The belt idlers of a linear axis turn on ball bearings that are larger in the bore than their axle. This piece fills the difference and keeps the idler off the walls beside it.
- Axle: 7.95 mm, standing still, pushed through from the side after the idler is in place.
- Two bearings per idler, 12 x 28 x 8, inner ring about 17 mm across. Their outer faces are 27 mm apart.
- The idler lies in an aluminium pocket 30 mm wide and must stay centred within about 0.3 mm.
- Between the bearings the idler is open, 24 mm wide.
- Each bearing carries up to 700 N.
- It must come apart by hand when a bearing is changed.
- 1,200 a year.

One long sleeve couldn't have a flange at both ends and still go through the bearings, so I use two short ones, pushed in from either side until they meet in the middle. Each is 14.8 mm long. The pair fills 29.6 of the pocket's 30 mm, which leaves the sleeves 0.2 mm each way, and the idler 0.3 mm with its play between the flanges.

The flange begins 13.6 mm from the middle, 0.1 mm outside the bearing's face, so the rings are guided and never squeezed. At 16 mm across it stays on the inner ring and clear of the seal.

The seat is 11.98 mm, a slip fit, since the inner ring stands still under a steady load and the sleeve has to come out by hand. With an 8 mm bore that leaves 2 mm of wall.

Free-cutting steel suits a small turned piece. Seat and bore are finished in one chucking, so they share an axis, and the piece is blackened.

CAD program (build123d, mm):

```python
"""Idler sleeve. Two meet in the idler's middle; their flanges shut the bearings in between the pocket's walls."""

from build123d import *

LEAD = 0.5  # lead-in chamfer of bores and shaft ends
PLAY = 0.2  # of pieces that lie in a pocket
POCKET_W = 30
IDLER_W = 27
IDLER_BEARING = (12, 28, 8)
SLEEVE_L, SLEEVE_BORE, SLEEVE_FLANGE, SLEEVE_PLAY = POCKET_W / 2 - PLAY, 8, 16, 0.02
SLEEVE_SEAT = IDLER_W / 2 + 0.1


def outline(points, radius=0):
    with BuildSketch(mode=Mode.PRIVATE) as shape:
        with BuildLine():
            Polyline(points, close=True)
        make_face()
        if radius:
            fillet(shape.vertices(), radius)
    face = shape.sketch_local.face()
    return Sketch([face if face.normal_at().Z > 0 else -face])


def half_section(points):
    """The half section (r, z) of a round piece."""
    return Plane.XZ * outline(points)


bore, seat, rim = SLEEVE_BORE / 2, (IDLER_BEARING[0] - SLEEVE_PLAY) / 2, SLEEVE_FLANGE / 2
with BuildPart() as sleeve:
    revolve(half_section([(bore, LEAD), (bore + LEAD, 0), (seat - LEAD, 0), (seat, LEAD), (seat, SLEEVE_SEAT), (rim, SLEEVE_SEAT),
                          (rim, SLEEVE_L), (bore + LEAD, SLEEVE_L), (bore, SLEEVE_L - LEAD)]), Axis.Z)

result = sleeve.part
```
